We need the front post of a door opening in the side of a machinery bay. The door hinges at its top edge.

Heights count from the bay's floor plate. The side sheet ends at a vertical edge, and starts again above the opening at 1,015 mm. The door's edge stands 55 mm behind the sheet's vertical edge and needs a 5 mm gap. The post fills what is left, flush with the sheet outside, and is joined to sheet and floor.

It carries a latch keeper and, at about 812 mm, the stud of a gas spring that pushes with up to 1,400 N. Both are welded on. One per truck, ten a year. Damp, dusty air.

The space between sheet and door is 55 − 5 = 50 mm, so a standard 50 x 50 box fits without trimming. I take S235 with a 4 mm wall, sawn square to 1,015 mm so that it ends under the upper sheet.

For strength I ignore the help of the side sheet and treat the post as fixed only at the floor. The gas spring then bends it with 1,400 x 812 = 1.14e6 Nmm. The box has 9.5e3 mm³, so the stress is 120 N/mm², well under yield.

The post has no holes, because stud and keeper are welded to its faces. It is painted with the bay after welding.

The part in build123d (millimetres):

```python
"""Jamb."""

from collections import namedtuple
from build123d import *

X, Y, Z = "X", "Y", "Z"
LEFT = (1, 0, 0)
BACK = (0, 1, 0)
UP = (0, 0, 1)
CUT = Mode.SUBTRACT
RAIL_TOP = 1080
BODY_END = 6920
Member = namedtuple("Member", "axis width height wall length")  # a sawn box section
SUB_HEIGHT = 160
BAR = 60
SUB_TOP = RAIL_TOP + SUB_HEIGHT
DECK_Z = SUB_TOP + BAR
FLOOR_T = 10
FLOOR_Z = DECK_Z + FLOOR_T
POST = 50
DOOR_GAP = 5
LEFT_POSTS = (5330, BODY_END - POST / 2)
Door = namedtuple("Door", "start end top opening")  # opening: y0, y1, z0, z1
OIL_DOOR = Door(4045, LEFT_POSTS[0] - POST / 2 - DOOR_GAP, 2320, (4335, 5000, 1430, 2120))
JAMB = Member(Z, POST, POST, 4, OIL_DOOR.top + DOOR_GAP - FLOOR_Z)


def across(axis, at):
    return {X: Plane.YZ.offset(at), Y: Plane.XZ.offset(-at), Z: Plane.XY.offset(at)}[axis]


def push(sketch, axis, start, end, mode=Mode.ADD):
    extrude(across(axis, start) * sketch, amount=end - start, dir={X: LEFT, Y: BACK, Z: UP}[axis], mode=mode)


def pads(axis, start, end, width, height, *centres, radius=0, mode=Mode.ADD):
    with BuildSketch() as sketch:
        with Locations(*centres or [(0, 0)]):
            RectangleRounded(width, height, radius) if radius else Rectangle(width, height)
    push(sketch.sketch, axis, start, end, mode)


def slots(axis, start, end, width, height, *centres, radius=0):
    pads(axis, start, end, width, height, *centres, radius=radius, mode=CUT)


def box_section(axis, start, end, width, height, wall, centre=(0, 0)):
    pads(axis, start, end, width, height, centre, radius=2 * wall)
    slots(axis, start, end, width - 2 * wall, height - 2 * wall, centre, radius=wall)


size = JAMB

with BuildPart() as piece:
    box_section(size.axis, 0, size.length, size.width, size.height, size.wall)

result = piece.part
```
